- Fixed weight that keeps a small submersible upright. It needs at least 0.85 kg of weight when submerged in the sea, as low as possible.
- It hangs under a plastic floor, 102 mm wide and flat from station 38 to 362 (mm, running forward).
- Floor fixings, all 24 mm to each side of the centre line: M4 threads at stations 170 and 240; 4 mm pins, standing 4 mm proud, at station 205.
- A gripper housing, 23.8 mm across, lies on the centre line with its axis 15 mm below the floor, from station 152 forward. Its clamp starts at station 292. A flexible cable leaves its rear end.
- The weight and its fasteners may reach at most 18 mm below the floor, to stay clear of the deck.
- Salt water and knocks on rock; 300 a year.

Weight under water is the whole purpose, so density decides the material. This plate has about 138 cm³. In stainless 316 that gives 138 × (8.0 − 1.03) = 0.96 kg submerged; in aluminium it would give about 0.23 kg.

It is a flat plate, 212 x 96 x 7.94 mm, cut by laser, then drilled for the blind pin holes, tumbled and powder-coated. It starts at station 38, where the floor becomes flat, and stays well above the deck limit.

The gripper occupies the same height, so the front is a fork. Its slot is 28 mm wide, 2.1 mm clear of the housing on each side, and ends 6 mm behind it.

Threads in plastic should carry only the hanging weight. In a knock the 4 mm pins should therefore meet the steel before the M4 screws do. The blind pin holes are 4.4 mm. With the usual 4.5 mm screw holes the pins would lead by only 0.25 − 0.20 = 0.05 mm, less than the 0.1 mm by which drilled holes commonly stray. A knock on a corner also turns the plate: at the screws, 35 mm before and behind the pins, the steel can then move up to 0.39 mm before the pins stop it. Holes of 5 mm would leave a lead of only 0.50 − 0.39 = 0.11 mm there. The screw holes are therefore 5.5 mm, which gives the pins a lead of 0.75 − 0.20 = 0.55 mm in a straight knock and at least 0.75 − 0.39 = 0.36 mm in a turning one; the screws' 8 mm heads still cover them.

The part in CadQuery (millimetres):

```python
"""Keel plate. x is the station; z runs up from the plate's underside, and its top, at z = KEEL_T, lies against the floor."""

import cadquery as cq

SIDES = (1, -1)
KEEL_X, KEEL_W, KEEL_T = (38, 250), 96, 7.94  # fixed ballast under the floor
KEEL_FORK_X, KEEL_FORK_W = 146, 28  # the gripper lies in its fork
KEEL_SCREW_X = (170, 240)
KEEL_SCREW_Y = 24
KEEL_PIN_D = 4
KEEL_PIN_PROUD = 4
KEEL_SCREWS, KEEL_PINS = ([(x, KEEL_SCREW_Y * s) for x in row for s in SIDES] for row in (KEEL_SCREW_X, [sum(KEEL_SCREW_X) / 2]))

rear, front = KEEL_X

fork = (
    cq.Workplane("XY")
    .box(front - KEEL_FORK_X, KEEL_FORK_W, KEEL_T, centered=(False, True, False))
    .translate((KEEL_FORK_X, 0, 0))
    .edges("|Z and <X")
    .fillet(8)
)
fork_mouth = cq.selectors.BoxSelector((front - 1, -KEEL_FORK_W / 2 - 1, 0), (front + 1, KEEL_FORK_W / 2 + 1, KEEL_T))

result = (
    cq.Workplane("XY")
    .box(front - rear, KEEL_W, KEEL_T, centered=(False, True, False))
    .translate((rear, 0, 0))
    .edges("|Z")
    .fillet(8)
    .cut(fork)
    .edges("|Z")
    .edges(fork_mouth)
    .fillet(4)
)

# The screw holes are wide, so that the pins meet the steel first, even when a knock turns the plate
screw_holes = cq.Workplane("XY").pushPoints(KEEL_SCREWS).circle(5.5 / 2).extrude(KEEL_T)
result = result.cut(screw_holes)

pin_hole_d = KEEL_PIN_D + 0.4
pin_hole_floor = KEEL_T - KEEL_PIN_PROUD - 0.5
pin_hole = (
    cq.Workplane("XZ")
    .moveTo(0, KEEL_T)
    .lineTo(pin_hole_d / 2, KEEL_T)
    .lineTo(pin_hole_d / 2, pin_hole_floor)
    .lineTo(0, pin_hole_floor - 0.3 * pin_hole_d)
    .close()
    .revolve(360, (0, 0, 0), (0, 1, 0))
)
for x, y in KEEL_PINS:
    result = result.cut(pin_hole.translate((x, y, 0)))
```
